This conductor leads each 35 kV phase from a disconnector's hinge to the grid cable. Measure along it from the hinge, and up or down from the tops of its supports.

- Hinge: an upright copper tongue with a foot of 56 × 10 mm, brazed on top at 0.
- Supports: a post insulator at 60 mm and a surge arrester at 230 mm, each with an M12 thread in its top.
- Cable: rises from below at 400 mm and ends in an M12 lug, bolted about 50 mm below the supports' tops. It should hang straight.
- Current: 26.4 A steady, 31.5 kA for 1 s. The fault's peak pushes the phases sideways with up to 3.8 kN a metre.
- Joints must stay sound for years without care.
- Dry room, up to +40 °C outside.
- 900 a year, three in each station.

A fault sizes this bar, since 26.4 A asks for almost nothing. Copper of 40 × 8 mm has 212 mm² left beside a 13.5 mm hole, so 31.5 kA is 149 A/mm² there and warms it by about 0.023 × 149² / 3.45 = 148 K in 1 s. From 55 °C, which the closed room may reach when it is 40 °C outside, that would end a little over the 200 °C that bare copper may reach in a fault. But the sum keeps all heat in the narrow spot. The full section between the holes carries only 98 A/mm² and warms by about 0.022 × 98² / 3.45 = 61 K. Heat spreads some 20 mm through copper in 1 s, so the spot, 13.5 mm long, loses far more than that excess to it and stays under 200 °C.

The bar lies flat, which suits the supports and puts its 40 mm width against the sideways push. Beyond the arrester it overhangs, and there the peak bends it most.

At 370 mm it folds down, so that the lug hangs upright, 22 mm from the cable's middle, and the cable stays nearly straight. The lug's hole is 48 mm below the supports' tops. The inside radius of 10 mm exceeds the thickness, which spares the copper from cracking.

The other end runs 4 mm past the tongue's foot, for the braze. The blank is laser-cut with its three holes and folded. Conical spring washers keep its bolted joints tight.

The model, in CadQuery:

```python
"""Cable bar."""

import cadquery as cq

CLEAR = {4: 4.5, 5: 5.5, 6: 6.6, 8: 9, 10: 11, 12: 13.5, 14: 15.5, 16: 17.5}
ISOLATOR_X = 2200
INSULATOR_X = 2260
ARRESTER_X = 2430
TERMINAL_X = 2570
HV_BAR_W = 40
HV_BAR_T = 8

end = TERMINAL_X - ISOLATOR_X
radius = 10  # inside the bend

bar = (
    cq.Workplane("XZ")
    .moveTo(-32, 0)
    .lineTo(end - radius, 0)
    .tangentArcPoint((end, -radius), relative=False)
    .lineTo(end, -70)
    .lineTo(end + HV_BAR_T, -70)
    .lineTo(end + HV_BAR_T, -radius)
    .tangentArcPoint((end - radius, HV_BAR_T), relative=False)
    .lineTo(-32, HV_BAR_T)
    .close()
    .extrude(HV_BAR_W / 2, both=True)
)

holes = (
    cq.Workplane("XY")
    .pushPoints([(x - ISOLATOR_X, 0) for x in (INSULATOR_X, ARRESTER_X)])
    .circle(CLEAR[12] / 2)
    .extrude(HV_BAR_T)
)
lug_hole = (  # for a lug M12
    cq.Workplane("YZ", origin=(end, 0, -48))
    .circle(CLEAR[12] / 2)
    .extrude(HV_BAR_T)
)

result = bar.cut(holes).cut(lug_hole)
```
